- First reduction between the roller motor and the brush rollers of a robot vacuum cleaner.
- Datum: the gear case's floor, on this gear's axis. The lid's inner face is 10.2 mm above it.
- It turns on a fixed 2 mm steel pin.
- Driven by a brass pinion: module 0.5, 12 teeth, profile shift +0.3, 15.0 mm away, from 0.3 to 5.6 mm height. The speed must fall by 4:1.
- Drives a nylon idler: module 0.8, 24 teeth, no shift, 14.64 mm away, from 4.9 to 9.9 mm height. The speed must fall by a further 2:1.
- Motor: 8 mN m at 9,500 rpm; a jammed roller brings 2.8 times that torque.
- Hair and fine dust may get in; no maintenance.
- 300,000 a year.

The ratios fix the teeth: 48 against the pinion and 12 toward the idler, both on one moulding. Acetal runs quietly on brass and on nylon and needs no upkeep.

The large gear takes a shift of −0.3 to balance the pinion's +0.3, which keeps the 15.0 mm distance. The small one takes +0.3, since 12 plain teeth would be undercut. That also suits the 14.64 mm to the unshifted idler.

Rated torque is 8 × 4 × 0.9 = 29 mN m, or 6 N at the small gear's 4.8 mm pitch radius. A jam makes it 17 N. Over 5 mm of shared width that is about 14 MPa, easy for acetal.

The large gear is 3.7 mm wide and cored to a 2 mm web, so that it cools evenly and stays round. The bore is 2.12 mm and 9.6 mm long, which keeps the gear from tilting on its pin.

The part in CadQuery (millimetres):

```python
"""Reducer gear."""

import math
import cadquery as cq

WALL = 2
PLAY = 0.12  # a steel pin that turns in plastic
LEAD_IN = 0.3  # chamfer at the mouth of a seat or bearing
WHEEL_TEETH = 48
MODULES = (0.5, 0.6, 0.7)
SHIFT = 0.3
HEAD_X = (-86, 89.5)
HEAD_MODULE = 0.8
HEAD_PINION = 12
CASE_SPLIT = -98.2


def gear(module, teeth, shift, z0, z1):
    """Involute spur teeth, 20 degrees, each thinned for backlash; the first lies on +x."""
    pitch, angle = module * teeth / 2, math.radians(20)
    base, tip, root = pitch * math.cos(angle), pitch + module * (1 + shift), pitch - module * (1.25 - shift)
    middle = (base + tip) / 2

    def involute(r):
        a = math.acos(min(base / r, 1))
        return math.tan(a) - a

    def at(r, side, n):
        half = (math.pi / 2 + 2 * shift * math.tan(angle) - 0.12) / teeth + involute(pitch) - involute(r)
        a = 2 * math.pi * n / teeth + side * half
        return r * math.cos(a), r * math.sin(a)

    plan = cq.Workplane("XY", origin=(0, 0, z0)).moveTo(*at(root, 1, -1))
    for k in range(teeth):
        plan = (
            plan.lineTo(*at(root, -1, k))
            .lineTo(*at(base, -1, k))
            .threePointArc(at(middle, -1, k), at(tip, -1, k))
            .lineTo(*at(tip, 1, k))
            .threePointArc(at(middle, 1, k), at(base, 1, k))
            .lineTo(*at(root, 1, k))
        )
    return plan.close().extrude(z1 - z0)


def bore(d, z0, z1):
    """A hole on the axis, with a lead-in at each end."""
    r = d / 2
    return (
        cq.Workplane("XZ")
        .polyline([
            (0, z0),
            (r + LEAD_IN, z0),
            (r, z0 + LEAD_IN),
            (r, z1 - LEAD_IN),
            (r + LEAD_IN, z1),
            (0, z1),
        ])
        .close()
        .revolve(360, (0, 0), (0, 1))
    )


CASE_FLOOR = HEAD_X[0] - WALL
STACK = CASE_FLOOR - CASE_SPLIT - 0.3

# The wheel is cored from below to a web 2 thick, around a hub
wheel = gear(MODULES[0], WHEEL_TEETH, -SHIFT, 0.3, 4)
core = (
    cq.Workplane("XY", origin=(0, 0, 0.3))
    .circle(MODULES[0] * (WHEEL_TEETH - 8) / 2)
    .circle(5 / 2)
    .extrude(2 - 0.3)
)
pinion = gear(HEAD_MODULE, HEAD_PINION, SHIFT, 4, STACK)

result = wheel.cut(core).union(pinion).cut(bore(2 + PLAY, 0.3, STACK))
```
